A small tracked carrier has a watertight hull with a floor of 1.9 mm mild steel. Its battery and equipment trays are screwed down inside, and no screw may pierce the floor. This part holds one such screw.

- It is fixed permanently to the floor's upper face.
- It carries the underside of the battery or tray 15 mm above the floor.
- It takes an M8 screw from above, through a 9 mm hole. The screw reaches up to 11 mm below the seat.
- Load: a quarter of a 56 kg battery at 2 g, 275 N down, and 70 N sideways at the seat.
- The floor is thin and must not be dented or cracked round the joint.
- Fixing it must not spoil the thread.
- 2,000 a year.

The screw can't pass the floor, so the thread must stand on it. S235 welds well to the mild steel floor, and a round part with a centre hole is quickly turned, drilled, tapped and parted from bar.

The body is 20 mm across and 15 high. Its top face, 19 mm inside the chamfer, leaves a 5 mm ring of seat round a 9 mm hole. The M8 hole runs right through; the floor closes it, and an 11 mm screw end still has 4 mm to spare.

A plain 20 mm post would put its load and its weld close together on thin sheet. So the foot widens to 31.75 mm, 3 thick, with a short cone up to the body. That spreads the sideways load, and puts the weld almost 12 mm outside the thread, so its heat and spatter stay away from it.

CAD program (build123d, mm):

```python
"""Floor boss."""

from build123d import *

BOSS_H, BOSS_D, BOSS_FOOT = 15, 20, (31.75, 3)  # the foot spreads the load on the thin floor, and keeps the weld off the thread


def outline(corners):
    """A face with straight sides. A corner is (x, y) or a Vector, or (corner, radius) if it is rounded."""
    corners = [c if isinstance(c, tuple) and isinstance(c[0], (tuple, Vector)) else (c, 0) for c in corners]
    face = Face(Wire.make_polygon([Vector(p) for p, _ in corners]))
    for point, radius in corners:
        if radius:
            face = face.fillet_2d(radius, [min(face.vertices(), key=lambda v: (Vector(v) - Vector(point)).length)])
    return face


def section(corners):
    """A half section for revolving about z, from (radius, z) corners."""
    return Plane.XZ * outline(corners)


BOSS_SIDE = [(BOSS_D / 2 - 0.5, BOSS_H), (BOSS_D / 2, BOSS_H - 0.5), (BOSS_D / 2, BOSS_FOOT[1] + 2), (BOSS_D / 2 + 2, BOSS_FOOT[1]), (BOSS_FOOT[0] / 2, BOSS_FOOT[1])]

with BuildPart() as boss:
    revolve(section([(4, 0), (4, BOSS_H), *BOSS_SIDE, (BOSS_FOOT[0] / 2, 0)]))

result = boss.part
```
